The lift carriage of a glass lifter is a welded steel ladder, and this is its upright: two a machine, 120 a year.

Heights count from the lower edge of the arm's mounting plate. That plate is 195 mm high and meets the upright's inner side. Two steel crossbars, 40 mm square, meet the same side with their middles at 590 and 1,090 mm. The uprights' inner sides are 260 mm apart. A rubber strip 36 mm wide is glued along the front, from 30 mm below the datum to 1,110 mm above. A blanking plug for a 12 mm hole sits in the outer side, level with the datum. Plastic plugs close both ends of the tube.

Pads on the mast pass 32 mm behind the crossbars' centreline, and the upright must stay clear of them.

The lift pushes on a column between the crossbars with up to 6 kN, 64 mm behind their centreline. At worst all of it reaches the upper crossbar, and each upright brings half back down. Used outdoors.

Half of 6 kN is 3 kN along the upright. A 40 x 40 x 2 mm tube has about 300 mm² of steel, so that is 10 MPa. The loaded crossbar also bends it at their joint, with at most 6,000 × 260 / 8 = 195,000 N mm, or some 55 MPa. The push lies 64 mm behind the crossbars' centreline, so it also bends the uprights fore and aft, each with up to 6,000 × 64 / 2 = 192,000 N mm, or another 55 MPa. All three add up to 120 MPa at worst, against a yield strength of 235. Plain S235 is enough, and a thicker wall would only add mass to the part of the machine that is lifted.

The 40 mm size comes from the crossbars. With the same depth, front and back finish flush and every crossbar is sawn square. On those two sides the welds fill the grooves over the upright's 4 mm corner radii, and the front ones are ground flush for the rubber strip. The tube's back lies 20 mm behind the centreline, which leaves 12 mm to the mast's pads. Its front is flat over 32 mm, so the 36 mm rubber strip reaches 2 mm over each rounded corner, where adhesive fills a gap of up to 0.5 mm.

It is sawn to 1,180 mm. The top ends level with the upper crossbar, and the foot reaches 70 mm below the datum, past the end of the strip. The only other work is the 12 mm hole for the plug, drilled through the outer wall alone.

The part in build123d (millimetres):

```python
"""Carriage rail. Drawn with its outer face toward +y; z = 0 is its foot, 70 mm below the brief's datum."""

from build123d import *

GLAND_HOLE = 12
CARRIAGE_PLUG_U = 70
CARRIAGE_L = 1180
CARRIAGE_TUBE = (40, 40, 2)


def corner_radius(size):
    return 2 * size[2] if size[2] < 4 else 1.5 * size[2]


def box_tube(size, start, end):
    """Adds a length of rectangular tube along z."""
    with BuildSketch(Plane.XY.offset(start)) as section:
        RectangleRounded(*size[:2], corner_radius(size))
        RectangleRounded(size[0] - 2 * size[2], size[1] - 2 * size[2], corner_radius(size) - size[2], mode=Mode.SUBTRACT)
    extrude(section.sketch, end - start, dir=(0, 0, 1))


FROM_BASE = (Align.CENTER, Align.CENTER, Align.MIN)


def rod(at, along, d, length, mode=Mode.ADD):
    with Locations(Plane(at, z_dir=along)):
        Cylinder(d / 2, length, align=FROM_BASE, mode=mode)


def drill(at, along, d, depth, sink=0):
    """Cuts a hole from a face, with a 90 degree countersink of diameter sink."""
    rod(at, along, d, depth, Mode.SUBTRACT)
    if sink:
        with Locations(Plane(at, z_dir=along)):
            Cone(sink / 2, d / 2, (sink - d) / 2, align=FROM_BASE, mode=Mode.SUBTRACT)


Y = Vector(0, 1, 0)

with BuildPart() as rail:
    box_tube(CARRIAGE_TUBE, 0, CARRIAGE_L)
    drill((0, CARRIAGE_TUBE[1] / 2, CARRIAGE_PLUG_U), -Y, GLAND_HOLE, CARRIAGE_TUBE[2])

result = rail.part
```
